A door covers the mains switchgear in an indoor cabinet. It hangs on the left and opens at least 100°.

Heights are from the floor, x from mid-cabinet and depth from the front plane.

- Opening: between posts at x = ±272, a sill whose top is at 50 mm and a panel that starts at 746 mm.
- Hinge axis: x = -258, 10 mm deep. Two fixed hinge brackets reach the axis from behind, at heights 75.5 to 122.5 and 674.5 to 721.5 mm.
- Latch: a finger cup, 18 wide and 38 mm high, at x = 253.5, height 398. It slides 5 mm to the left.
- Welded to the door's back before it is coated, as parts of their own: two hinge leaves, which turn on the axis in the brackets, a seat for the latch's spring and an M6 earth stud.
- Switchgear begins 30 mm deep.
- The door must pass the post without rubbing.
- 2,000 a year, in the cabinet's colour.

The hinge edge sets the width. As the door turns, its rounded front corner swings out 3.3 mm toward the post, most at about 47°. A 4.5 mm gap leaves 1.2 mm there, and the same gap on the right makes the door 535 mm wide. Top and bottom need only 3 mm, so it is 690 mm high.

A flat sheet this size would flex, so the door is a tray with 18 mm flanges all round. That depth stays clear of the switchgear. At 1.2 mm DC01 it weighs about 4 kg.

When the door opens, its left flange sweeps through the place where the hinge brackets stand. Two windows, 51 mm high, let them through. The latch opening is 23 x 39 mm: the cup, its 5 mm of travel and 1 mm of play in height.

It is laser cut and folded, with open corners that need no welding, and is powder coated.

The model, in CadQuery:

```python
"""Lower door, about the middle of its front face, 398 mm above the floor: x to the right, y up, z to the front."""

import cadquery as cq

WIDTH, HEIGHT = 600, 1600
T_PANEL = 1.2
POST = 28
SILL = 50
OPEN = WIDTH / 2 - POST
GAP = 3
DOOR_DEEP = 18
SIDE_GAP = 4.5  # a door's hinge edge swings out toward the post as it opens
DOOR_W = 2 * (OPEN - SIDE_GAP)
DOORS = {"upper": (1027, HEIGHT - SILL - GAP), "lower": (SILL + GAP, 743)}
HINGE_END = 45
SEAT_H = 47
LATCH_X = 253.5
CUP = (18, 38, 13)
LATCH_TRAVEL = 5


def bent(w, length, deep, t):
    """A folded strip along y: a face in z = 0 with a flange toward -z on its left and right."""
    outer = (
        cq.Workplane("XY")
        .box(w, length, deep, centered=(True, True, False))
        .edges("|Y and >Z")
        .fillet(2 * t)
        .translate((0, 0, -deep))
    )
    inner = (
        cq.Workplane("XY")
        .box(w - 2 * t, length, deep, centered=(True, True, False))
        .edges("|Y and >Z")
        .fillet(t)
        .translate((0, 0, -deep - t))
    )
    return outer.cut(inner)


def tray(w, h, deep, t):
    """A face in z = 0 with four flanges toward -z and open corners."""
    sides = bent(w, h - 4 * t, deep, t)
    ends = bent(h, w - 4 * t, deep, t).rotate((0, 0, 0), (0, 0, 1), 90)
    return sides.union(ends)


def hinge_heights(door):
    return DOORS[door][0] + HINGE_END, DOORS[door][1] - HINGE_END


def middle(span):
    return sum(span) / 2


door = "lower"

z, h = middle(DOORS[door]), DOORS[door][1] - DOORS[door][0]

hinge_windows = (
    cq.Workplane("XY")
    .pushPoints([(-DOOR_W / 2, v - z) for v in hinge_heights(door)])
    .rect(4 * T_PANEL, SEAT_H + 4)
    .extrude(2 * DOOR_DEEP, both=True)
)
latch_window = (
    cq.Workplane("XY")
    .center(LATCH_X - LATCH_TRAVEL / 2, 0)
    .rect(CUP[0] + LATCH_TRAVEL, CUP[1] + 1)
    .extrude(2 * DOOR_DEEP, both=True)
)

result = tray(DOOR_W, h, DOOR_DEEP, T_PANEL).cut(hinge_windows).cut(latch_window)
```
